Design the runner on which one side of a crop-spraying drone stands. Positions are measured along it from its middle.

- Two leg fittings, 26 mm long with a through bore of 20.1 mm, sit at +80 and -80 mm. An M4 bolt crosses each, 23 degrees from level.
- At each end a foam sleeve, 195 mm long with a 19 mm bore, is stretched on. The sleeves touch the ground; the fittings don't.
- In a 2 g landing on this side alone, flat on both sleeves, each leg presses down with 245 N.
- People lift the aircraft by it, with bare hands.
- Mud, stubble and chemicals. Yearly need: 120.

A straight drawn tube of 6061-T6, 20 × 1.5 mm, slides through both fittings and stretches the sleeves by 1 mm, so they grip.

The length follows from what it carries: each half holds a fitting that ends at 93 mm and a 195 mm sleeve. That makes 288 mm, so I saw it to 580 mm and keep 2 mm between fitting and sleeve.

The ground's push is centred under each sleeve, 112.5 mm from the leg's bolt. There 245 N makes 27.6 N m. Less the 4.2 mm hole the tube has about 360 mm³, so it sees 77 MPa, even without the fitting's help. The bolt lies near level, so its hole takes little from the section.

Hands reach the open ends, so these are faced and chamfered 0.3 mm, inside and out. Both holes are drilled in one jig, because the legs must stand parallel.

The model, in CadQuery:

```python
"""Skid."""

import cadquery as cq

EDGE_BREAK = 0.3  # on both ends, inside and out; the tube is too long to tumble
SKID_L = 580
LEG_Y = 80
LEG_D = 20
LEG_WALL = 1.5
CROSS_HOLE = 4.2

cross_holes = (
    cq.Workplane("XZ")
    .pushPoints([(0, -LEG_Y), (0, LEG_Y)])
    .circle(CROSS_HOLE / 2)
    .extrude(LEG_D, both=True)
)

skid = (
    cq.Workplane("XY")
    .circle(LEG_D / 2)
    .circle(LEG_D / 2 - LEG_WALL)
    .extrude(SKID_L / 2, both=True)
    .faces("<Z or >Z")
    .edges()
    .chamfer(EDGE_BREAK)
    .cut(cross_holes)
)

result = skid
```
